A mobile robot charges through three contact bars at its tail, which a dock's spring-loaded contacts touch several times a day. Each bar lies in a pocket of an insulating plate, 140.6 x 20.6 with 5.3 corner radii and 4 deep, and must stand proud of it. Two M5 countersunk screws, 70 apart on the bar's long axis, hold it, and one of them carries the current to the lead behind. The bars carry up to 25 A. The dock's contact is 20 wide and may land 15 mm to either side of the middle. The air is dry indoors. 450 bars a year.

The contact must land on plain metal. It can reach 15 + 10 = 25 mm from the middle, and the screw heads, 11.2 across, begin at 29.4, so it never rides on a head.

Copper carries the current without warming: 25 A through 20 x 5 mm is 0.25 A/mm². Thickness is set by the screws. An M5 head sinks 3.1 mm, so a 5 mm bar keeps 1.9 under it and stands 1 mm out of its pocket.

The bar is 140 x 20 with 5 mm corners, which leaves 0.3 all round in the pocket. It is laser cut from sheet and countersunk, and needs no other work on its shape. Bare copper would tarnish and raise the contact's resistance, so it is nickel plated all over.

The model, in OpenSCAD:

```openscad
// Charge strip.

$fn = 96;

CLEAR = 5.5;  // ISO 273 medium, M5
SUNK_HEAD = 2.24;  // ISO 10642: head over thread diameter
STRIP = [140, 20, 5];
STRIP_RADIUS = 5;
STRIP_SCREWS = 70;
SCREW = 5;
eps = 0.01;

// Screw hole down from z = 0, with a 90 degree countersink.
module countersunk(m, clear, depth) {
    sink = (SUNK_HEAD - 1) * m / 2;
    translate([0, 0, -depth - eps])
        cylinder(d = clear, h = depth + 2 * eps);
    translate([0, 0, -sink])
        cylinder(r1 = m / 2, r2 = SUNK_HEAD * m / 2 + eps, h = sink + eps);
}

// Rounded rectangle raised from z = 0.
module pad(width, height, radius, amount) {
    linear_extrude(amount)
        offset(r = radius)
            square([width - 2 * radius, height - 2 * radius], center = true);
}

difference() {
    pad(STRIP[0], STRIP[1], STRIP_RADIUS, STRIP[2]);
    for (x = [-1, 1] * STRIP_SCREWS / 2)
        translate([x, 0, STRIP[2]])
            countersunk(SCREW, CLEAR, STRIP[2]);
}
```
